- Carries the bonded rubber tyre of a robot's drive wheel.
- Datum: the wheel hub's mounting face, positive outward. The hub has a 33.9 mm pilot standing 4 mm out, and four M6 threads on a 52 mm circle. Its 66 mm flange reaches back to -7.
- Tyre: 150.1 mm bore, 50 mm wide, its middle at -26.3, so that it runs over the wheel bearings.
- Behind the hub stands a fixed bearing housing, 58 mm across, ending at -9. Its 82 mm flange begins at -53.
- Loads: 215 N standing, three times that over bumps; 145 N sideways at the 180 mm tread; 40 N m peak torque.
- Rain and road dirt.
- 200 a year; the wheel comes off for tyre changes.

The tyre must run 26 mm behind the face that holds the rim, so the rim is a dish reaching back over the bearing housing.

It is turned from a 6061 billet. At 200 a year that avoids a casting tool, and tyre seat and pilot bore run true to each other.

The barrel is 150 mm outside with a 4 mm wall and 48.6 mm long, 0.7 mm short of the tyre at each edge. It ends 2.4 mm before the housing's flange. A 5 mm disc closes it and clears the housing's end by 2 mm. Near the middle a cone steps outward over the hub's flange to a 4 mm web.

The 34 mm bore centres on the pilot. Four 6.6 mm holes take the screws; peak torque asks 40 / 0.026 / 4 = 385 N of each, which clamping friction carries. Removing these four frees the wheel without touching the bearings. Anodising guards against the wet.

The model, in CadQuery:

```python
"""Wheel rim. Dished, so that the tyre runs over the bearings.

z points outward; the wheel hub's mounting face, the brief's datum, lies at z = 61.
"""

import cadquery as cq

CLEAR = {3: 3.4, 4: 4.5, 5: 5.5, 6: 6.6, 8: 9}  # clearance holes
RAIL_X = 149
WHEEL_X = 195
RIM_D = 150
RIM_WALL = 4
ARM_T = 22.6
HUB_X = RAIL_X + ARM_T / 2
BOSS_END = 65
DISC_AT = 54
DISC_T = 5
WEB_AT = 61
WHEEL_PILOT = 34
WHEEL_PCD = 52

TYRE_AT = WHEEL_X - HUB_X
RIM_FROM, RIM_TO = 2 * TYRE_AT - DISC_AT - DISC_T, DISC_AT + DISC_T
RIM_INSIDE = [
    (RIM_D / 2 - RIM_WALL, RIM_FROM),
    (RIM_D / 2 - RIM_WALL, DISC_AT),
    (42, DISC_AT),
    (36, WEB_AT),
    (WHEEL_PILOT / 2 + 0.5, WEB_AT),
    (WHEEL_PILOT / 2, WEB_AT + 0.5),
    (WHEEL_PILOT / 2, BOSS_END),
]
RIM_FACE = [(38, BOSS_END), (44, RIM_TO), (RIM_D / 2 - 1, RIM_TO), (RIM_D / 2, RIM_TO - 1)]
RIM_BARREL = [(RIM_D / 2 - 1, RIM_FROM), (RIM_D / 2, RIM_FROM + 1)]

rim = (
    cq.Workplane("XZ")
    .polyline(RIM_INSIDE + RIM_FACE + RIM_BARREL[::-1])
    .close()
    .revolve(360, (0, 0, 0), (0, 1, 0))
    .faces(">Z")
    .workplane(origin=(0, 0, BOSS_END))
    .polarArray(WHEEL_PCD / 2, 45, 360, 4)
    .hole(CLEAR[6])
)

result = rim
```
